- Throws the light that a UV-C lamp sends inward back out into the room.
- Datum: the axis of the lamp tower. Eight lamps stand round it, 45° apart, their axes 128 mm out, each in a quartz sleeve 28 mm across.
- Behind each lamp is a flat of an aluminium column, 68 mm from the axis and about 50 mm wide, to which the part is fixed.
- End plates above and below: 1005 mm apart.
- Each lamp has 22.5° to either side before the next one's share begins. No light should be lost between neighbours.
- Intense UV-C and warmth; no load but its own weight.
- 2400 a year.

Aluminium reflects UV-C well, where polished stainless steel swallows most of it. So this is 0.61 mm mirror sheet of nearly pure aluminium, cut by laser and folded with its film on.

A flat sheet would send straight back into the 19 mm lamp only what strikes its middle 10 mm. Two wings, each folded up by about 35°, turn most of their light aside and past, but not all. They rise from a 24 mm flat, which is taped to the column, to a ridge 90 mm from the tower's axis. There the neighbours' wings all but meet, with a gap of less than 1 mm between them. Each wing stops 0.4° short of the dividing line, so that two sheets don't ride on each other.

As drawn, the wings' outer ends face the lamp squarely. Seen from the lamp's axis, the trough catches 37° to either side of straight inward. The flat's middle sends the first 4.6° back into the lamp, and the wings' ends send back the last 7.5°: about a third of the catch. So the flat should grow from 24 to 36 mm before the sheet is cut, with the ridge where it is. The wings then fold up by about 44° and throw their light past the lamp, and only about an eighth goes back.

The flat lies some 45 mm behind the sleeve. The trough is 1004 mm long, which leaves 0.5 mm at each end plate. Nothing loads it, so thin sheet is enough, and the folds stiffen it lengthwise.

The model, in CadQuery:

```python
"""Reflector. The trough behind one lamp; z is the tower's axis."""

from math import atan2, cos, radians, sin, tan
import cadquery as cq

LAMPS = 8
COLUMN_LONG = 1005
COLUMN_FLATS = 136
RIDGE_R, MIRROR, MIRROR_FLAT = 90, 0.61, 24  # the reflectors meet in ridges between the lamps
BETWEEN = 180 / LAMPS
BEND_R = 1  # inside the bends


def polar(r, angle):
    return r * cos(radians(angle)), r * sin(radians(angle))


x = COLUMN_FLATS / 2 + MIRROR / 2
tip = polar(RIDGE_R, BETWEEN - 0.4)

# The sheet's middle runs through the tips and the bends; its faces lie half a thickness to each side
turn = atan2(tip[0] - x, tip[1] - MIRROR_FLAT / 2)
mitre = MIRROR / 2 * tan(turn / 2)
dx, dy = MIRROR / 2 * cos(turn), MIRROR / 2 * sin(turn)
upper = [
    (x + MIRROR / 2, MIRROR_FLAT / 2 - mitre),
    (tip[0] + dx, tip[1] - dy),
    (tip[0] - dx, tip[1] + dy),
    (x - MIRROR / 2, MIRROR_FLAT / 2 + mitre),
]
lower = [(px, -py) for px, py in reversed(upper)]

reflector = cq.Workplane("XY").polyline(upper + lower).close().extrude(COLUMN_LONG - 1)
reflector = reflector.faces("|X and (not <X)").edges("|Z").fillet(BEND_R)
reflector = reflector.faces("<X").edges("|Z").fillet(BEND_R + MIRROR)

result = reflector
```
